On a 1000 A busbar run this wall backs the stack of flat bars along the outside of an elbow, holds it shut and leads its heat away. With the tee's crossing as datum and the stack's face 12 mm from the centre line, the neighbouring box wall ends at 131 mm, behind a bracket whose leg fills 135.5 to 138.5 from 20 mm out; the elbow's centre line crosses at 400, and there a wall of equal section leaves at 90°, its own face 12 mm beyond that line. Covers of 3 mm aluminium lie 110 mm apart above and below, with tongues 2.5 mm square 17 out and 5 mm holes 30 out at 190 and 380, and the lower one has 6.6 mm holes at 160 and 270. The bars push with 0.6 MPa in a short circuit; 400 walls a year; with the five other walls of each fitting that are cut from the same section, 370 m of it.

Flat bars pressed face to face need support all along, so the wall is one unbroken web, 8 mm thick, from the box to the corner. Between the covers it bends with 0.6 × 110²/8 ÷ (8²/6) = 85 MPa; 6063-T6 bears 170. Beside the weld at the corner it softens to about 65, and there the web's full section yields at 1.5 × 65 = 98, so it holds with little to spare.

Each cover must hold 0.6 × 110/2 = 33 N/mm. The two rivets in each would take 33 × 279.5/2 = 4.6 kN apiece, more than the 3 mm cover bears round one (about 4 kN). So the web's edges have grooves 4 mm wide and 3 deep for the tongues, bedded in epoxy. A constant section with grooves is work for an extrusion die.

The web is 279.5 mm long at the stack, and the 45° mitre lengthens it outward by 30 mm at the flanges' edge, where it is welded to the elbow's wall. At the box the flanges are cut away for 7.5 mm, to pass the bracket's leg. Only the lower flange has the two 6.6 mm holes, for bolts that bond the wall to the base.

The part in build123d (millimetres):

```python
"""Run back channel. x runs toward the corner from the web's end at the box, 132.5 from the crossing;
y runs outward from the stack's face, 12 from the centre line; z = 0 is midway between the covers."""

import math
from build123d import *

X = Vector(1, 0, 0)
Z = Vector(0, 0, 1)
RUN = 400
BOX = 140  # crossing to the inside of each riser
POLES = ("PE", "L1", "L2", "L3", "N")
LIVE = POLES[1:]
BAR_T, PE_T = 4, 2
MAIN_BAR_H, TAP_BAR_H = 100, 60
EPOXY, TAPE_T, TAPE_LAYERS = 0.25, 0.125, 2  # a seamless coat on each welded conductor, and layers of half-lapped tape over it
FILM = EPOXY + TAPE_LAYERS * 2 * TAPE_T
STACK_PITCH = BAR_T + 2 * FILM
STACK = PE_T + len(LIVE) * STACK_PITCH
BAR_R = 7  # inside of the stack at a corner
EDGE = 5  # from the live copper to the covers
LINK_GAP = 20  # links above the main bars
WALL = 3
LIP_OUT = 22
COVER_H = WALL + LIP_OUT
TONGUE_W, TONGUE_H, TONGUE_R = 2.5, 2.5, 0.5  # two tongues lock into the side walls, and take their thrust in a short circuit
TONGUE_OUT = 5  # from the stack
DRAIN_BACK = 62
TAP_SIDE_H = TAP_BAR_H + 2 * EDGE
MAIN_SIDE_H = MAIN_BAR_H + 2 * EDGE
BOX_SIDE_H = MAIN_SIDE_H + LINK_GAP + TAP_BAR_H
TAP_MID, MAIN_MID, BOX_MID = (COVER_H + h / 2 for h in (TAP_SIDE_H, MAIN_SIDE_H, BOX_SIDE_H))
FLANGE, FLANGE_T = 30, 4
WEB_T, WEB_R = 8, 3  # the webs hold the stack together in a short circuit, and bow too little to pry at flanges and rivets
BEDDING_T = 0.75  # beside each tongue, for the scatter of the stack and the welded covers; epoxy paste fills it
GROOVE_W, GROOVE_DEPTH = TONGUE_W + 2 * BEDDING_T, TONGUE_H + TONGUE_R
SCALLOP_L, SCALLOP_R, SCALLOP_DEPTH = 22, 10, 6  # only for walls that pass drain holes; this one has none
MITRE_R = BAR_R + 1  # the corner of two inner walls is rounded, to lie inside the bend of the stack
RISER_GAP = 1.5  # the top cover drops over the cleats with this much room at each riser, and is then shimmed
BOX_END = BOX - RISER_GAP
CLEAT_T = 3
END_SLOT = 4.5  # between a box wall's flange and the cleat
BOX_WEB = BOX_END - CLEAT_T - END_SLOT  # where the box walls end
BUTT_GAP = 1.5  # from there to the channels' webs, which run on behind the cleats
NOSE = BOX_WEB + BUTT_GAP
NOSE_L = BOX - NOSE
RIVET_HOLE = 5
RIVET_LINE = 30
BOTH = (-RIVET_LINE, RIVET_LINE)
RUN_BACK_RIVETS = [(x, RIVET_LINE) for x in (190, 380)]
RUN_BOLTS = [(x, y) for x in (160, 270) for y in BOTH]
GASKET_GAP = 4
M6_CLEAR = 6.6
RUN_BACK_CHANNEL = Plane((NOSE, STACK / 2, MAIN_MID), X, Z)


def on(seat, points):
    """Points of the plan, as (x, y) of the piece that lies on that seat."""
    return [tuple(seat.to_local_coords(Vector(x, y, seat.origin.Z)))[:2] for x, y in points]


def saw_cut(x, mitre=0, bevel=0):
    """A cut across a section at x, turned by mitre in the plan and by bevel in the side view."""
    return Plane((x, 0, 0), z_dir=(1, -math.tan(math.radians(mitre)), -math.tan(math.radians(bevel))))


def channel_section(height):
    with BuildSketch(Plane.YZ) as section:
        Rectangle(FLANGE, height, align=(Align.MIN, Align.CENTER))
        with Locations((WEB_T, 0)):
            RectangleRounded(FLANGE, height - 2 * FLANGE_T, WEB_R, align=(Align.MIN, Align.CENTER), mode=Mode.SUBTRACT)
        with Locations((TONGUE_OUT, 0)), GridLocations(0, height, 1, 2):
            RectangleRounded(GROOVE_W, 2 * GROOVE_DEPTH, TONGUE_R, mode=Mode.SUBTRACT)
    return section.sketch


height = MAIN_SIDE_H
length = RUN - NOSE + STACK / 2
seats = [RUN_BACK_CHANNEL]
rivets = RUN_BACK_RIVETS
bolts = RUN_BOLTS
mitre = 45
drain = False
nose = 0

with BuildPart() as part:
    extrude(channel_section(height), length + 2 * FLANGE)
    split(bisect_by=saw_cut(length, mitre), keep=Keep.BOTTOM)
    if mitre < 0:
        with BuildSketch(), Locations((length - MITRE_R, MITRE_R)):
            Rectangle(MITRE_R, MITRE_R, align=(Align.MIN, Align.MAX))
            Circle(MITRE_R, mode=Mode.SUBTRACT)
        extrude(amount=height / 2, both=True, mode=Mode.SUBTRACT)
    if drain:
        with BuildSketch(), Locations((DRAIN_BACK - GASKET_GAP, FLANGE - SCALLOP_DEPTH + SCALLOP_R)):
            SlotOverall(SCALLOP_L, 2 * SCALLOP_R)
        extrude(amount=height / 2, both=True, mode=Mode.SUBTRACT)
    if nose is not None:
        with Locations((nose, WEB_T + FLANGE / 2)):
            Box(2 * NOSE_L, FLANGE, height, mode=Mode.SUBTRACT)
    if rivets:
        with Locations(*[(x, y) for x, y in on(seats[0], rivets) if y > 0]):
            Hole(RIVET_HOLE / 2)
    if bolts:
        with Locations(*[(x, y, -seat.z_dir.Z * height / 2) for seat in seats for x, y in on(seat, bolts) if y > 0]):
            Hole(M6_CLEAR / 2, FLANGE_T)

result = part.part
```
